- Two of these, one at each end of a motor's magnet rotor, give places to add balancing putty of about 2 g/cm³. They also stop the magnets from moving endways.
- Rotor: 6,000 rpm, about 0.5 kg, up to about 100 °C.
- Shaft: stainless, 20.01 mm across. The front ring fills the 4 mm between a 25 mm collar and the rotor core. Behind the core, 14 mm are free before the bearing's shoulder. A groove for the core's tabs, 3.1 mm wide and 1.5 mm deep, runs along one side of the shaft and lies empty over those 14 mm.
- Magnets: 15 to 18.6 mm from the axis.
- The whole rotor is pushed through a 38.6 mm stator bore.
- The ring must not carry the magnets' flux, and must stay tight on the shaft when hot.
- 6,000 a year.

A steel ring would short the magnets' ends, so this is 6061-T6 aluminium, turned from bar and drilled.

At 34 mm outside its flat face covers the inner 1.7 mm of the magnets' ends and passes the stator bore with 2.3 mm all round. It is 4 mm thick, to fit the front gap.

Eight 3 mm holes go through on a 27 mm circle. One holds 28 mm³ of putty, 0.057 g at 13.5 mm, which corrects 0.76 g mm. Filling neighbouring holes adds up to more, in any direction: four give the most, 2.6 × 0.76 = 2.0 g mm.

That is too little for a shaft with one groove. Behind the core the empty groove lacks about 63 mm³ of steel, 0.5 g at 9.2 mm, which is 4.6 g mm. With the rear ring filled as far as it helps, at least 2.6 g mm stay, where balance grade G 2.5 allows this rotor about 2 g mm in all. So the shaft's designer is asked to add, before rotors are built, a second groove opposite the first, 3.1 mm wide, 1.5 mm deep and 14 mm long, from the core to the bearing's shoulder. Over those 14 mm the two cancel, and the rings then have only the small errors to correct. The ring needs no change for this: its bore spans both grooves.

The bore is 19.97 mm, 0.04 mm tight. Warmed by 80 K, aluminium outgrows the stainless shaft by 20 × 6·10⁻⁶ × 80 = 0.01 mm, so about 0.03 mm of grip remains. Edges are chamfered 0.3 mm, which also starts the ring on the shaft.

The model, in CadQuery:

```python
"""Balance ring."""

import cadquery as cq

FRONT_BEARING = (20, 47, 14)
JOURNAL_TIGHT = 0.01
POLES = 8
RING_D, RING_T, RING_HOLE, RING_CIRCLE, PRESS = 34, 4, 3, 27, 0.04

JOURNAL_R = (FRONT_BEARING[0] + JOURNAL_TIGHT) / 2
RING_BORE_R, RING_EDGE = JOURNAL_R - PRESS / 2, 0.3

ring = (
    cq.Workplane("XY")
    .circle(RING_D / 2)
    .circle(RING_BORE_R)
    .extrude(RING_T)
    .edges("%CIRCLE")
    .chamfer(RING_EDGE)
)
holes = (                                                                           # take the balancing putty
    cq.Workplane("XY")
    .polarArray(RING_CIRCLE / 2, 0, 360, POLES)
    .circle(RING_HOLE / 2)
    .extrude(RING_T)
)

result = ring.cut(holes)
```
